The user switches a drone's battery on through its lid. Design the piece between thumb and switch; we need 60,000 a year.

Datum: the top of the circuit board, on the switch's axis; x across, y aft.

The switch's plunger ends at 4.3 mm and travels 0.25 mm; its own dome pushes it back. Its body is 6 mm square and 3.4 mm high. The lid's opening has corners at (±2.6, -4.6), (±5.3, -0.6), (±3.7, 3.2) and (±1, 5), moved outward by 0.15 mm and rounded by about 1 mm. Round it, the lid has a flat inner face at 6.4 mm, about 1 mm wide. The lid's outer face is gently crowned and lies about 8.3 mm up.

The piece should lie flush with the lid, must not fall out when the pack is turned over, and must not hold the switch down. Nothing may need adjusting.

Three heights shape it: plunger, lid and roof. The button is one ABS moulding that lies loose on the plunger and is kept in by the lid.

Its head fills the opening with 0.15 mm of play all round, and its top follows the roof's crown, so it lies flush. Below the head a flange, 1 mm thick, stands out by 0.9 mm. It overlaps the lid's inner face by 0.75 mm, which makes the button captive. At rest 0.3 mm stays free between flange and lid, so the lid doesn't press the switch even if the heights differ a little.

A stem, 2.4 mm across and 0.8 mm long, meets the plunger in the middle. A press near the edge first tips the button, until the flange's far side has risen 0.3 mm and catches under the lid; from there the button is a lever and still works the plunger. The switch's dome returns the button, and no spring is needed. The opening's uneven outline stops it from turning. The gate sits on the hidden flange.

The part in CadQuery (millimetres):

```python
"""Power button, drawn in the drone's own coordinates: the brief's datum lies at x 0, y 31, z 52.8."""

import cadquery as cq

LEAN = 0.012  # draft of tall faces, mm a mm (0.7 degrees)
HALF_WIDTH = 22.3
ABOVE = 70
ROOF = [(-57, 54, 17, 51.5, 0.1, 52.5), (-38, 57.2, 16.6, 54.1, 0.2, 54.5), (-19, 59.5, 16.2, 55.2, 0.4, 54.8), (0, 60.9, 15.8, 55.3, 0.6, 54.4), (19, 61.5, 15.2, 54.6, 0.85, 53.7),
        (38, 60.7, 14.4, 53.1, 1, 53), (57, 58.1, 13.2, 50.8, 1.1, 52), (76, 54.3, 11.8, 48.1, 1.1, 51), (95, 49.4, 10.2, 45.2, 1.1, 50)]
CROWN = 0.7
BUTTON_Y = 31
BUTTON_SEAT = 58.9
BUTTON_PLAN = [(2.6, -4.6), (5.3, -0.6), (3.7, 3.2), (1, 5)]
CORNER_RADIUS = 1
REAR_RADIUS = 0.8
SWITCH_SIZE = (6, 3.4, 4.3)  # across, body and overall height
BOARD_THICK = 1.2
PACK_BOARD_Z = 51.6


def whole(half):
    """A symmetric outline from its +x half, front to rear."""
    return [*half, *((-x, y) for x, y in reversed(half))]


def upright(z0, z1, outset=0.0):
    """The button's plan as a column from z0 to z1, moved outward by outset."""
    plan = cq.Workplane("XY", origin=(0, BUTTON_Y, z0)).polyline(whole(BUTTON_PLAN)).close()
    if outset:
        plan = plan.offset2D(outset, "intersection")
    return (
        plan.extrude(z1 - z0)
        .edges("|Z and (not >Y)").fillet(CORNER_RADIUS + outset)
        .edges("|Z and >Y").fillet(REAR_RADIUS + outset)
    )


def peg(x, y, z0, z1, d, lean=LEAN):
    """A boss or a core pin that is d across at z0 and widens toward z1; with a negative lean it narrows."""
    height = z1 - z0
    return cq.Workplane(obj=cq.Solid.makeCone(d / 2, d / 2 + lean * height, height, cq.Vector(x, y, z0)))


def spine():
    """All that lies under the crowned deck and its two hollow flanks."""
    sections = []
    for y, top, crest_x, foot_z, sag, _ in ROOF:
        crest_z = top - CROWN
        fall = (crest_z - foot_z) / (HALF_WIDTH - crest_x)
        foot_x = HALF_WIDTH + 1
        foot_z = foot_z - 0.5 * fall
        hollow_x, hollow_z = (crest_x + foot_x) / 2, (crest_z + foot_z) / 2 - sag
        section = (
            cq.Workplane("XZ", origin=(0, y, 0))
            .moveTo(foot_x, 0)
            .lineTo(foot_x, foot_z)
            .spline([(hollow_x, hollow_z), (crest_x, crest_z)], parameters=[0, 1, 2], includeCurrent=True)
            .spline([(0, top), (-crest_x, crest_z)], parameters=[0, 1, 2], includeCurrent=True)
            .spline([(-hollow_x, hollow_z), (-foot_x, foot_z)], parameters=[0, 1, 2], includeCurrent=True)
            .lineTo(-foot_x, 0)
            .close()
        )
        sections.append(section.val())
    return cq.Workplane(obj=cq.Solid.makeLoft(sections))


result = (
    upright(BUTTON_SEAT, ABOVE)
    .intersect(spine())
    .union(upright(BUTTON_SEAT - 1, BUTTON_SEAT, 0.9))
    .union(peg(0, BUTTON_Y, PACK_BOARD_Z + BOARD_THICK + SWITCH_SIZE[2], BUTTON_SEAT - 1, 2.4))
)
```
